A small sensor rides on a bendable arm above a robot, and the arm needs a foot on a 25 mm wide bar. The bar's slot takes two M5 screws, 21 mm either side of the foot's middle. The arm ends in an M10 by 1 thread, 10 long, below a 16 mm ferrule, and takes a nut 16 across flats and 5 thick. Measured from the middle of the bar's top, the ferrule seats 6 forward and 37 up, and the arm leaves at 42° above level, square to the bar. Bending it by hand puts 3.5 N m into the foot. Rain and frost; two a year.

A slanting seat with a captive nut makes this a printed piece, in PA12.

The body is a triangle 22 thick and 80 long at its base, with its top face cut square to the arm. The thread drops into a 10.4 hole 12 deep. A pocket open at one side lets the nut slide in 3.5 mm under the face. The pocket's flats stop the nut from turning, so the arm is screwed in with no spanner.

Two ears, 4 mm thick and 25 wide, reach 30 mm to each side along the bar for the M5 screws. The 3.5 N m tips the stand about the bar's edge, 12.5 mm from the screws, so each screw pulls 140 N. An ear then bends over the 10 mm between body and screw: 1.4 N m, or 21 MPa, about half of what printed nylon stands. Hard bending in frost should be tried out.

The part in OpenSCAD (millimetres):

```openscad
// Gooseneck stand. The triangular foot of the bendable arm; the origin is the middle of the bar's top, x points forward and z up.

$fn = 96;
eps = 0.01;

CLEAR_M5 = 5.5;  // clearance hole
BAR = 25;
HALF = BAR / 2;
FOOT_T = 4;
NECK_THREAD = 10;
NECK_ANGLE = 42;  // from +X toward +Z
STAND_HALF = 40;
STAND_W = 22;
STAND_FOOT_Y = 30;
STAND_SCREW_Y = 21;

STAND_TOP = [6, 0, 37];
STAND_NUT_AT = 3.5;
THIN_NUT_H = 5;
NUT_POCKET_W = 16.2;  // across flats

// The way at that angle from +X toward +Z, as [x, z].
function heading(angle) = [cos(angle), sin(angle)];

top = [STAND_TOP.x, STAND_TOP.z];
rear = top + heading(NECK_ANGLE + 90) * STAND_W / 2;
front = top + heading(NECK_ANGLE - 90) * STAND_W / 2;

module body() {
    rotate([90, 0, 0])
        linear_extrude(STAND_W, center = true)
            polygon([
                [-STAND_HALF, 0], [STAND_HALF, 0], [STAND_HALF, 3], [22, 12],
                front, rear, [-14, 36], [-STAND_HALF, 3]
            ]);
    translate([-HALF, -STAND_FOOT_Y, 0])
        cube([BAR, 2 * STAND_FOOT_Y, FOOT_T]);
}

// pocket of the gooseneck's nut, open toward +y
module nut_pocket() {
    rotate([0, 0, 90])
        linear_extrude(THIN_NUT_H + 0.3) {
            circle(r = NUT_POCKET_W / 2 / cos(30), $fn = 6);
            translate([0, -NUT_POCKET_W / 2])
                square([STAND_W, NUT_POCKET_W]);
        }
}

difference() {
    body();

    for (y = [-STAND_SCREW_Y, STAND_SCREW_Y])
        translate([0, y, -eps])
            cylinder(d = CLEAR_M5, h = FOOT_T + 2 * eps);

    translate(STAND_TOP)
        rotate([0, 90 - NECK_ANGLE, 0]) {
            translate([0, 0, -12])
                cylinder(d = NECK_THREAD + 0.4, h = 12 + eps);
            translate([0, 0, -STAND_NUT_AT - THIN_NUT_H - 0.3])
                nut_pocket();
        }
}
```
